- Hood over the valves and pipes behind a thruster bracket, on the underside of a probe's floor.
- Datum: the floor's outer face (height 0) and the spin axis (x = 0, y across).
- Screws: M4 at x 399 and 580, y ±68.
- Bracket: 76 mm wide and 122 mm high, its wall at x 571. Its foot is 112 mm wide and lies within 5 mm of the floor.
- Inside: a pipe bend reaching in to x 444 at height 88, and a 24 mm cable opening at x 448.
- Flat side plates will be welded across both ends, 156 mm apart.
- Load: its own weight at 15 g. Temperature: -20 °C to 90 °C beside the bracket.
- Two a year.

The hood carries only itself, so it is thin: 1 mm 5052-H32, which folds with a 2 mm inside radius and welds to the side plates. Two a year suit laser cutting and a press brake.

One strip, 156 mm wide, makes foot, inner wall, roof, outer wall and second foot. The roof is 132 mm high and clears the 122 mm bracket. The inner wall leans from x 410 at the floor to 438 at the roof. It still clears the pipe bend at x 444.

The outer wall has an opening 80 mm wide and 124 mm high, which leaves 2 mm on each side of the bracket and above it. Near the floor the opening widens to 116 mm for the bracket's foot. The two tabs that remain take the outer screws. All four screw holes are 4.5 mm.

The model, in build123d:

```python
"""Lower housing."""

from functools import cache
from build123d import *

DRUM_R = 700
BRACKET_W = 76
BRACKET_H = 120
BRACKET_WASHER = (4.3, 12, 2)  # keeps the heated cluster off the cold deck
HOUSING_X, HOUSING_TOP_X, HOUSING_END, HOUSING_W, HOUSING_T, HOUSING_FOOT = 410, 438, 569, 156, 1, 20
LOWER_HOUSING_H = 132
HOUSING_SCREWS = [(x, y) for x in (HOUSING_X - 11, HOUSING_END + 11) for y in (-68, 68)]
HOUSING_HOLE = 12
CLEAR = {2.5: 2.9, 3: 3.4, 4: 4.5, 5: 5.5, 6: 6.6}  # clearance holes
UP = (Align.CENTER, Align.CENTER, Align.MIN)


def spots(points, z=0, turn=Rot()):
    return [Pos(x, y, z) * turn for x, y in points]


def on(frames, places):
    return [frame * place for frame in frames for place in places]


def folded_section(plane, points, t, r):
    """Sheet t thick whose middle runs through the points, bent with the inside radius r."""
    with BuildSketch(plane) as outline:
        with BuildLine():
            FilletPolyline(*points, radius=r + t / 2)
        trace(line_width=t)
    return outline.sketch


def rod(d, z0, z1, places=(Pos(),), mode=Mode.ADD):
    with Locations(on(places, [Pos(0, 0, min(z0, z1))])):
        Cylinder(d / 2, abs(z1 - z0), align=UP, mode=mode)


def bore(d, z0, z1, places=(Pos(),)):
    rod(d, z0, z1, places, Mode.SUBTRACT)


def block(x, y, z, mode=Mode.ADD):
    with Locations((sum(x) / 2, sum(y) / 2, sum(z) / 2)):
        Box(*(abs(b - a) for a, b in (x, y, z)), mode=mode)


def housing_line(height):
    t = HOUSING_T / 2
    return [(HOUSING_X - HOUSING_FOOT, t), (HOUSING_X, t), (HOUSING_TOP_X, height - t), (HOUSING_END - t, height - t),
            (HOUSING_END - t, t), (HOUSING_END + HOUSING_FOOT, t)]


def housing(height, ports=()):
    with BuildPart() as hood:
        extrude(folded_section(Plane.XZ, housing_line(height), HOUSING_T, 2), HOUSING_W / 2, both=True)
        block((HOUSING_END - 5, DRUM_R), (-BRACKET_W / 2 - 2, BRACKET_W / 2 + 2), (-1, BRACKET_WASHER[2] + BRACKET_H + 2), Mode.SUBTRACT)
        block((HOUSING_END - 5, DRUM_R), (-58, 58), (-1, BRACKET_WASHER[2] + 8), Mode.SUBTRACT)
        bore(CLEAR[4], 0, HOUSING_T, spots(HOUSING_SCREWS))
        for port in ports:
            bore(HOUSING_HOLE, -3, 1, [port])
    return hood.part


@cache
def make_lower_housing():
    return housing(LOWER_HOUSING_H)


result = make_lower_housing()
```
